Two control units inside a large breaker need a common support between the breaker's steel side plates. Their inner faces are 590 mm apart, and the joint to them can be permanent.

From the breaker's centre line, with heights from its window's centre, the units have M4 threads in their backs as follows:
- Auxiliary switch, 1.03 kg with its crank: x = −249 and −179, height 243.
- Trip unit, 0.87 kg: x = 170 and 195, height 243.

Both backs lie in one plane, 160 mm behind the door face. The threads are 10 mm deep, and screws go in from the rear. Wires cross between the units and must be tied to something on the way. The breaker jolts each time it operates. Yearly need: 240.

All four threads lie at one height and both backs in one plane, so a straight flat bar is enough. It is 590 × 25 × 5 mm, laser-cut from S235 and welded by its ends to the side plates. It is coated with the breaker's frame.

Four 4.5 mm holes sit on its centre line. An M4 × 12 screw passes the 5 mm bar and engages 7 mm, short of the thread's 10 mm depth.

The thin side is the weak one. For each g of jolt front to back, the two units bend the bar at the trip unit with about 0.93 N m, taken as simply supported. Across a hole that is some 11 MPa, and the welded ends lower it. The units' own weight bears on the 25 mm side and is trifling.

At 25 mm high, the bar also lets a cable tie go right round it, so the wires need no holes.

CAD program (build123d, mm):

```python
"""Accessory bar."""

from contextlib import nullcontext
from types import SimpleNamespace
from build123d import *
from build123d.topology import SkipClean

WIDE = 762
MAIN = SimpleNamespace(name="Main", width=WIDE, face=434, pitch=200, bar=20, blade=12, finger=8, chute_top=345, pack_h=120, side=300, channel=110, channel_t=6,
                       mask=(258, 478, -16, 8), trip=(-21, -98), close=(-21, -132), flags=[(-16.5, 98), (16.5, 98)], flag_arms=(106, 84), flag_y=(48.5, 54),
                       plate_holes=(1.5, 9.5), clip_holes=(30.5, 31.5), cover_holes=(11.5, 14.5), barrier_holes={"Left": (26.5,), "Right": (13.5, 19.5, 32.5)},
                       plate_z=(-410, -170), barrier_t=4, barrier_top={"Left": 260, "Right": 433}, cover=(215, -166, -15),
                       rack_x=300, rack_z=172, fork_x=338, tail_x=295, base_x=294, base_bolts=(279, (-140, 320)), rail_travel=400)  # 3200 A, charged by motor
MAIN_SIDE_T = 5
ACCESSORY_Y, ACCESSORY_Z = 160, 243
MAIN_TRIP_UNIT_AT = (205, 160, 261)
TRIP_UNIT_SCREWS = [(-35, -18), (-10, -18)]
AUX_AT = (-214, 236)
CUT = Mode.SUBTRACT
WAYS = {"x": (1, 0, 0), "y": (0, 1, 0), "z": (0, 0, 1)}


def across(axis, at):
    return {"x": Plane.YZ.offset(at), "y": Plane.XZ.offset(-at), "z": Plane.XY.offset(at)}[axis]


def push(sketch, axis, amount, mode):
    with SkipClean() if mode == CUT and len(sketch.faces()) > 8 else nullcontext():  # a field of slots leaves no faces to merge
        extrude(sketch, amount, dir=WAYS[axis], mode=mode)


def prism(axis, a, b, corners, mode=Mode.ADD):
    """An extruded outline; a third number rounds that corner."""
    points = [c[:2] for c in corners]
    if sum(p[0] * q[1] - p[1] * q[0] for p, q in zip(points, points[1:] + points[:1])) < 0:
        points.reverse()
    with BuildSketch(across(axis, a)) as outline:
        Polygon(*points, align=None)
        for u, v, radius in (c for c in corners if len(c) == 3):
            fillet(outline.vertices().sort_by_distance((u, v, 0))[0], radius)
    push(outline.sketch, axis, b - a, mode)


def block(x0, x1, y0, y1, z0, z1, mode=Mode.ADD):
    prism("z", z0, z1, [(x0, y0), (x1, y0), (x1, y1), (x0, y1)], mode)


def rounds(axis, a, b, d, spots=((0, 0),), mode=Mode.ADD):
    with BuildSketch(across(axis, a)) as outline:
        with Locations(*spots):
            Circle(d / 2)
    push(outline.sketch, axis, b - a, mode)


def holes(axis, a, b, d, spots=((0, 0),)):
    rounds(axis, a, b, d, spots, CUT)


def grid(centre, columns, rows, column_pitch, row_pitch):
    return [(centre[0] + (i - (columns - 1) / 2) * column_pitch, centre[1] + (k - (rows - 1) / 2) * row_pitch) for i in range(columns) for k in range(rows)]


def shifted(spots, by):
    return [(u + by[0], v + by[1]) for u, v in spots]


def aux_screws():
    return grid((AUX_AT[0], ACCESSORY_Z), 2, 1, 70, 0)


half = MAIN.side - MAIN_SIDE_T
with BuildPart() as bar:
    block(-half, half, ACCESSORY_Y, ACCESSORY_Y + 5, ACCESSORY_Z - 12.5, ACCESSORY_Z + 12.5)
    holes("y", ACCESSORY_Y, ACCESSORY_Y + 5, 4.5, aux_screws() + shifted(TRIP_UNIT_SCREWS, MAIN_TRIP_UNIT_AT[::2]))

result = bar.part
```
